The outer ring of a crossed roller bearing has to be held in its housing at the shoulder of a robot arm. Take the bearing's upper face as zero.

The outer ring measures 80 mm outside and 64.8 inside. The inner ring, 63.8 outside, turns, and so does a nut of 54.4 mm that rises 4.5 above zero. The housing has an M82 × 1 internal thread from 0.5 below zero to its rim at 4.5. It is only 88 mm outside, so there is no space for screws beside the bearing. Stay below 5 mm.

Tilt of the arm tries to lift the outer ring with up to 3 kN. The joint swings through 140°, under water at times, and must be serviceable with a hand tool from above. Quantity: 20 a year.

With no room for screws, the part is itself the screw: a ring with an M82 × 1 external thread, 4.5 mm thick, so that it ends level with the rim. After its chamfers about three full turns engage. Their shear area is roughly π × 82 × 3 / 2 = 386 mm², so 3 kN gives 8 MPa. A few drops of low-strength thread locker keep the ring from working loose as the joint swings, and still let a spanner undo it.

The 72 mm bore leaves a 4 mm band over the bearing's outer ring, about 3 mm of it in contact between the chamfers, and clears the turning inner ring by 4 mm a side. Four 2.5 mm holes for a pin spanner lie on a 76.4 mm circle, midway between bore and thread root, with about 1 mm of metal each side.

It is turned from 7075-T6 tube and anodised. Bearing face and thread are cut in one chucking, so that the face presses evenly.

CAD program (CadQuery, mm):

```python
"""Shoulder lock ring. Screws into the shoulder's housing, and clamps the bearing's outer ring all round."""

import cadquery as cq

NUT_THICK = 4.5
LOCK_THREAD = 82
CROSSED_ABUT, SPANNER_PCD, SPANNER_PIN = 72, 76.4, 2.5  # the ring's bore; the pitch circle and the size of its holes for a pin spanner

ring = (
    cq.Workplane("XY")
    .circle(LOCK_THREAD / 2)
    .circle(CROSSED_ABUT / 2)
    .extrude(NUT_THICK)
    .faces("<Z").edges(cq.selectors.RadiusNthSelector(0)).chamfer(0.3)
    .faces("<Z").edges(cq.selectors.RadiusNthSelector(-1)).chamfer(0.7)
    .faces(">Z").edges(cq.selectors.RadiusNthSelector(-1)).chamfer(0.3)
    .faces(">Z").workplane(origin=(0, 0, 0))
    .polarArray(SPANNER_PCD / 2, 0, 360, 4)
    .hole(SPANNER_PIN)
)

result = ring
```
